- Holds the roots of a quadcopter's four arms up against its deck. It comes off from below whenever an arm is changed.
- Datum: centre of the aircraft, x to the nose. The arms lie at 45 degrees to x, are 7 mm wide at the root, and each has M2 screws 11.5 and 18.5 mm out.
- In flight an arm's root presses down with up to 13 N near its inner screw.
- A driver must reach four screw heads, 3.5 mm across, 18 mm out on the x and y axes.
- A battery strap 10 mm wide and 1 mm thick runs down at y = ±12.5, the middle of its thickness, centred on x = 0.
- A foam cross, 26 mm along x and 21 mm along y with 11 mm bars, sticks to the underside.
- Required: 5,000 a year, for outdoor use.

This is a washer shared by eight screws. The 13 N from each arm arrives beside a screw head, so bending is slight and 1.5 mm phenolic laminate is enough. I rout it flat, with eight 2.2 mm holes.

The outline follows what has to pass. Four lobes run out along the arms to 22 mm, which leaves 2.7 mm of material beyond the outer holes. Between the lobes the edge draws in to x = ±14 and y = ±11. That leaves the four screw heads on the axes open to a driver, and lets the strap run down 1 mm clear of the edge.

What remains in the middle still holds the whole foam cross, with 1 mm to spare at its ends and 0.5 mm at its sides. The plate is the same turned end for end. A quarter turn would also fit the screws, but it would then stand in the strap's way, so the mistake shows at once.

CAD program (build123d, mm):

```python
"""Clamp plate."""

import math
from build123d import *

M2_CLEAR = 2.2
CLAMP_T = 1.5
ARM_ANGLES = (225, 315, 135, 45)
ARM_SCREW_R = (11.5, 18.5)
CLAMP_HALF = [(14, 6, 3), (19, 12.5, 2.5), (12.5, 19, 2.5), (6.5, 11, 1.5), (-6.5, 11, 1.5), (-12.5, 19, 2.5), (-19, 12.5, 2.5), (-14, 6, 3)]


def turned(x, y, angle):
    a = math.radians(angle)
    return x * math.cos(a) - y * math.sin(a), x * math.sin(a) + y * math.cos(a)


def whole(half):
    """The corners of a half outline, and their mirror images about the x axis."""
    return [*half, *[(x, -y, r) for x, y, r in reversed(half) if y]]


def outline(corners, plane=Plane.XY):
    """A face inside corners (x, y, radius)."""
    with BuildSketch(plane) as sketch:
        Polygon(*[(x, y) for x, y, _ in corners], align=None)
        for x, y, r in corners:
            if r:
                fillet(sketch.vertices().sort_by_distance((x, y, 0))[0], r)
    return sketch.sketch


INNER_SCREWS, OUTER_SCREWS = ([turned(r, 0, angle) for angle in ARM_ANGLES] for r in ARM_SCREW_R)
ARM_SCREWS = INNER_SCREWS + OUTER_SCREWS

with BuildPart() as plate:
    extrude(outline(whole(CLAMP_HALF)), CLAMP_T)
    with Locations(*ARM_SCREWS):
        Hole(M2_CLEAR / 2)

result = plate.part
```
